This is the last gear and output shaft of a small servo: 1.99 N m in a stall, 100,000 a year. Heights run from the wheel's underside. A steel pinion (module 0.5, ten teeth, profile shift +0.4) stands 11.0 mm away with teeth up to z = 4.3; the ratio is 3.4. Above it on that axis turns a wheel of 7.28 mm radius, to z = 8.3. A 5 x 11 x 3 bearing on a fixed post lies from z = -1.9 to 1.1, and a 6 x 10 x 2.5 bearing from 8.6 to 11.1. A plastic sensor coupling, 5.28 mm across with a flat at 1.89 and 2.7 long, starts at z = 1.3. Horns need 25 teeth, 5.9 mm across, up to z = 16.1, and an M3 screw. Fixed ribs from z = 4.4, outside a radius of 5.3, must end travel at 96° each way against a stop 2.2 mm wide.

Wheel, stop and fine spline on one shaft would take several set-ups to cut, so I mould the part in steel powder. Then the spline's end is chamfered, drilled and tapped, wheel and lug are case-hardened, and both bearing seats are ground.

The wheel has 34 teeth, 4 mm wide, for 1.99 / 0.0085 = 234 N. A skirt 13.4 mm across hangs below it round the lower bearing, whose outer ring turns with the gear. A relief 0.2 mm deep keeps the steel off the fixed inner ring.

The neighbouring wheel leaves a radius of 11.0 - 7.28 = 3.72 mm, so the hub is 6.9 mm across. Its top is the shoulder for the upper bearing. A 2.4 mm core hole keeps its wall even for sintering.

The stop lug reaches out to 7.4 mm and stands 4 mm high, opposite the pinion. The coupling's socket has one flat, so it fits at one angle only. Spline and thread stay unhardened and tough.

CAD program (CadQuery, mm):

```python
"""Output gear."""

import math
import cadquery as cq

DRAFT = 0.5
LEAD_IN = 0.3
MODULE, TEETH, SHIFT, BACKLASH = 0.5, 34, -0.4, 0.02
PRESSURE_ANGLE = 20
TIP_D = MODULE * (TEETH + 2 + 2 * SHIFT)

OUTPUT_Z, OUTPUT_T, HUB_D, HUB_Z, TIP_Z = 27.8, 4.0, 6.9, 36.4, 43.9
SPLINE_TEETH, SPLINE_D, SPLINE_ROOT, SPLINE_LAND, SPLINE_CHAMFER = 25, 5.9, 5.25, 0.14, 0.35  # the 25T horn spline, parallel
HORN_THREAD = 3.0
HORN_HOLE_L = 7.0
HORN_SINK = 3.7
UPPER_BEARING_BORE, UPPER_BEARING_WIDTH = 6.0, 2.5
LOWER_BEARING_OUTSIDE, LOWER_BEARING_WIDTH = 11.0, 3.0
LOWER_SEAT = LOWER_BEARING_OUTSIDE - 0.005
SEAT_Z = HUB_Z + UPPER_BEARING_WIDTH
SKIRT_Z, SKIRT_D, RELIEF, RECESS_RELIEF_D = 25.9, 13.4, 0.2, 9.6  # the lower bearing sits in a skirt under the wheel; the relief clears its inner ring
INSERT_D = 5.2
INSERT_FLAT = 1.85
INSERT_L = 2.7
INSERT_Z = SKIRT_Z + LOWER_BEARING_WIDTH + RELIEF
CORE_HOLE_D, CORE_HOLE_Z = 2.4, 35.4  # keeps the hub's wall even
STOP_LUG_T, STOP_LUG_R, STOP_LUG_Z = 2.2, 7.4, 35.8


def level(z):
    return cq.Workplane("XY", origin=(0, 0, z))


def polar(r, angle):
    return r * math.cos(angle), r * math.sin(angle)


def pillar(d, z0, z1, angle=0.0):
    """A round boss or hole on the axis, d across at z0 and narrowing by the draft toward z1."""
    far = d - 2 * abs(z1 - z0) * math.tan(math.radians(angle))
    return (
        cq.Workplane("XZ")
        .polyline([(0, z0), (d / 2, z0), (far / 2, z1), (0, z1)])
        .close()
        .revolve(360, (0, 0, 0), (0, 1, 0))
    )


def d_section(d, flat, z=0.0):
    """A round with one flat, which lies that far from the axis toward +Y."""
    half = math.sqrt((d / 2) ** 2 - flat**2)
    return level(z).moveTo(-half, flat).threePointArc((0, -d / 2), (half, flat)).close()


def flank(radius):
    """Half the angle that an involute tooth covers at that radius."""
    alpha, pitch_r = math.radians(PRESSURE_ANGLE), MODULE * TEETH / 2
    thickness = MODULE * (math.pi / 2 + 2 * SHIFT * math.tan(alpha)) - BACKLASH
    beta = math.acos(min(pitch_r * math.cos(alpha) / radius, 1))
    return thickness / (2 * pitch_r) + (math.tan(alpha) - alpha) - (math.tan(beta) - beta)


def teeth():
    """The spur gear's section, one tooth on +X."""
    root, step = TIP_D / 2 - 2.25 * MODULE, 2 * math.pi / TEETH
    tip = TIP_D / 2
    foot = max(MODULE * TEETH / 2 * math.cos(math.radians(PRESSURE_ANGLE)), root + 0.25 * MODULE)
    radii = [foot + (tip - foot) * k / 4 for k in range(5)]
    s = cq.Workplane("XY").moveTo(*polar(foot, -flank(foot)))
    for k in range(TEETH):
        middle = k * step
        rising, falling = ([polar(r, middle + side * flank(r)) for r in radii] for side in (-1, 1))
        s = (
            s.spline(rising[1:], includeCurrent=True)
            .threePointArc(polar(tip, middle), falling[-1])
            .spline(falling[-2::-1], includeCurrent=True)
            .threePointArc(polar(root, middle + step / 2), polar(foot, middle + step - flank(foot)))
        )
    return s.close()


def spline_section(z):
    step, land = 2 * math.pi / SPLINE_TEETH, SPLINE_LAND / SPLINE_D
    tooth = [(SPLINE_D, -land), (SPLINE_D, land), (SPLINE_ROOT, step / 2 - land), (SPLINE_ROOT, step / 2 + land)]
    return level(z).polyline([polar(d / 2, k * step + angle) for k in range(SPLINE_TEETH) for d, angle in tooth]).close()


def output_blank():
    """The output gear as moulded, from the wheel's underside."""
    skirt, recess, hub, seat, tip = (z - OUTPUT_Z for z in (SKIRT_Z, INSERT_Z, HUB_Z, SEAT_Z, TIP_Z))
    # stop lug
    lug = (
        cq.Workplane("XY", origin=(-STOP_LUG_R / 2, 0, OUTPUT_T))
        .placeSketch(cq.Sketch().rect(STOP_LUG_R, STOP_LUG_T).vertices().fillet(0.3))
        .extrude(STOP_LUG_Z - OUTPUT_Z - OUTPUT_T, taper=DRAFT)
    )
    blank = (
        teeth()
        .extrude(OUTPUT_T)
        .union(pillar(SKIRT_D, 0, skirt, DRAFT))
        .union(pillar(HUB_D, OUTPUT_T, hub, DRAFT))
        .union(pillar(UPPER_BEARING_BORE, hub, seat))
        .union(spline_section(seat).extrude(tip - seat))
        .union(lug)
    )
    # recess of the lower bearing, socket of the insert, cored hub
    return (
        blank.cut(pillar(LOWER_SEAT, skirt, recess - RELIEF))
        .cut(pillar(LOWER_SEAT + 2 * LEAD_IN, skirt, skirt + LEAD_IN, 45))
        .cut(pillar(RECESS_RELIEF_D, skirt, recess))
        .cut(d_section(INSERT_D, INSERT_FLAT, recess).extrude(INSERT_L))
        .cut(pillar(CORE_HOLE_D, recess + INSERT_L, CORE_HOLE_Z - OUTPUT_Z, 1))
    )


# only the spline shows; it is too fine for the shop's hobs, so the gear is moulded with spline, teeth and stop, not cut from bar
tip = TIP_Z - OUTPUT_Z
# chamfer at the spline's tip, and the hole for the horn screw
chamfer = (
    cq.Workplane("XZ")
    .polyline([
        (SPLINE_D / 2 - SPLINE_CHAMFER, tip),
        (SPLINE_D / 2 + SPLINE_CHAMFER, tip - 2 * SPLINE_CHAMFER),
        (SPLINE_D / 2 + SPLINE_CHAMFER, tip),
    ])
    .close()
    .revolve(360, (0, 0, 0), (0, 1, 0))
)
result = (
    output_blank()
    .cut(chamfer)
    .faces(">Z")
    .workplane(origin=(0, 0, tip))
    .cskHole(HORN_THREAD, HORN_SINK, 90, HORN_HOLE_L)
)
```
